Please design the leg for our pallet stacking station. Four legs carry each station; a plant has two stations and we build five plants a year, so 40 legs.

Heights are from the floor. The leg stands on a 12 mm foot plate, 160 mm square, and ends under a 70 mm wide cross beam at 596. Ties of 70 mm square tube butt against two neighbouring faces, centred at 151 and 201. All joints are welded.

A station with its full stack weighs about 1,010 kg and may rock onto two legs, so allow 5 kN on each. One front leg also takes up to 1.8 kN sideways from the gearmotor, at 468.

On the rear legs a cable duct runs down the face toward the station's middle. One M4 screw holds it at 400, 20 mm outboard of the leg's centre. Left and right legs should be interchangeable. Indoors, dusty.

The leg is a 584 mm length of 70 x 70 x 4 S235 tube, sawn square. That fills the space from foot plate to beam, and its faces are as wide as the ties and beam that weld to them.

Strength doesn't set the size. With about 1,010 mm² of steel, 5 kN gives 5 MPa. The sideways 1.8 kN, between the beam and the lower tie, bends the tube by about 160 N m at most, or 8 MPa. Using the ties' own tube means one stock size and no extra set-up on the saw.

Two M4 holes are tapped in one face at 400, 20 mm to each side of the centre. A left leg uses one and a right leg the other, so all 40 are the same. The holes also let air out while the closed tube is welded. The threads are masked for painting.

CAD program (FreeCAD, mm):

```python
"""Leg."""

import FreeCAD as App
import Part
from FreeCAD import Vector

BOTH = (-1, 1)
TUBE, TUBE_WALL = 70, 4
POST_Y = 475
LEG_Y = 435
FOOT_T = 12
BEAM_H = 80
BEAM_TOP = 676
BEAM_LOW = BEAM_TOP - BEAM_H
PANEL_Y = POST_Y - TUBE / 2  # outer face of the station's side panel; the duct starts there
DUCT_H = 30
DOWN_DUCT_Y = PANEL_Y + DUCT_H / 2
DOWN_DUCT_SCREWS = (400, 780)
X = Vector(1, 0, 0)


def rounded_bar(w, h, radius, length, start):
    """A bar along z with rounded corners."""
    bar = Part.makeBox(w, h, length, Vector(-w / 2, -h / 2, start))
    return bar.makeFillet(radius, [e for e in bar.Edges if e.BoundBox.ZLength > length / 2])


def box_tube(w, h, wall, length, start=None):
    """A length of cold-formed tube along z, centred unless it has a start."""
    z = -length / 2 if start is None else start
    outer = rounded_bar(w, h, 2 * wall, length, z)
    inner = rounded_bar(w - 2 * wall, h - 2 * wall, wall, length, z)
    return outer.cut(inner)


leg = box_tube(TUBE, TUBE, TUBE_WALL, BEAM_LOW - FOOT_T, FOOT_T)
for side in BOTH:
    place = Vector(-TUBE / 2, side * (DOWN_DUCT_Y - LEG_Y), DOWN_DUCT_SCREWS[0])
    leg = leg.cut(Part.makeCylinder(4 / 2, 2 * TUBE_WALL, place, X))  # M4 for the duct

result = leg
Part.show(result)
```
